- Function: joins the two side plates of a tray lane under a stack lift, and carries the lift's motor and guide rods.
- Datum: the lift's axis, and the plane on which trays slide; x along the lane, y across, in mm.
- Side plates: 10 thick, inner faces at y ±70, with 4.5 holes at x ±30, 97 below the tray plane.
- Motor: hangs beneath, 42 square, with M3 threads on a 31 mm square and a 22 mm pilot 1.6 high. Its screw rises through the part.
- Guide rods: two, 8 mm in diameter, upright at x ±34, y 0, with M5 threads in their lower ends.
- In work the lift's table comes down to 90.5 below the tray plane.
- To home, the table comes down 1.25 further, until its plate rests on the screws in the rods' upper ends. Its lowest points, two 5.5 mm screw heads at x ±8, y 0, are then 91.75 below the tray plane.
- Thrust: 290 N at peak, up or down, along the axis.
- Quantity: 120 a year.

Everything here hangs on one level plate, so I mill a block of 6061, 90 x 140 x 10 mm, with its top 92 mm below the tray plane. That is 1.5 mm below the table's lowest point in work, and 0.25 mm below it when the table homes; the two screw heads that come so low stand over the motor's hole.

Its 140 mm length sets the distance between the side plates. Two M4 threads in each end face, at mid-thickness, take screws from outside.

The rods must stand square and parallel, so each sits 6 mm deep in an 8.1 bore, and an M5 screw from below pulls it down on the bore's floor. The 22.1 hole centres the motor. Its four M3 screws are sunk 4 mm from above, which keeps the top clear for the table.

The weakest section runs through the pilot and both rod seats. About 52 mm of width remain, with a modulus of 52 x 10² / 6 = 870 mm³. The thrust gives 290 x 140 / 4 = 10 N m, so 12 MPa. The part is anodised.

The part in CadQuery (millimetres):

```python
"""Lift tie."""

import math
import cadquery as cq

WEB = 10
WEB_Y = 70
TIE_TOP = -92
LIFT_ROD_X = 34
LIFT_ROD_SEAT = 6
NEMA17 = 31
NEMA17_PILOT = 22
PITCH = {4: 0.7}
CLEARANCE = {3: 3.4, 5: 5.5}
COUNTERBORE = {3: 6}


def thread_depth(d, length, grip):
    return math.ceil(length - grip + 1.6 * PITCH[d])


tie = (
    cq.Workplane("XY", origin=(0, 0, TIE_TOP - 10))
    .box(90, 2 * WEB_Y, 10, centered=(True, True, False))
    .faces(">Z").workplane(origin=(0, 0, TIE_TOP))
    .rarray(NEMA17, NEMA17, 2, 2)
    .cboreHole(CLEARANCE[3], COUNTERBORE[3], 4)
    .faces(">Z").workplane(origin=(0, 0, TIE_TOP))
    .hole(NEMA17_PILOT + 0.1)
    .faces(">Z").workplane(origin=(0, 0, TIE_TOP))
    .pushPoints([(-LIFT_ROD_X, 0), (LIFT_ROD_X, 0)])
    .cboreHole(CLEARANCE[5], 8.1, LIFT_ROD_SEAT)
)

# Tapped holes: blind, with the core drilled on.
depth = thread_depth(4, 20, WEB)
core = round(4 - PITCH[4] + 0.01, 1)
core_depth = depth + math.ceil(2 * PITCH[4] + 0.5)
for end in (">Y", "<Y"):
    for d, deep in ((4, depth), (core, core_depth)):
        tie = (
            tie.faces(end).workplane(origin=(0, 0, TIE_TOP - 5))
            .pushPoints([(-30, 0), (30, 0)])
            .hole(d, deep)
        )

result = tie
```
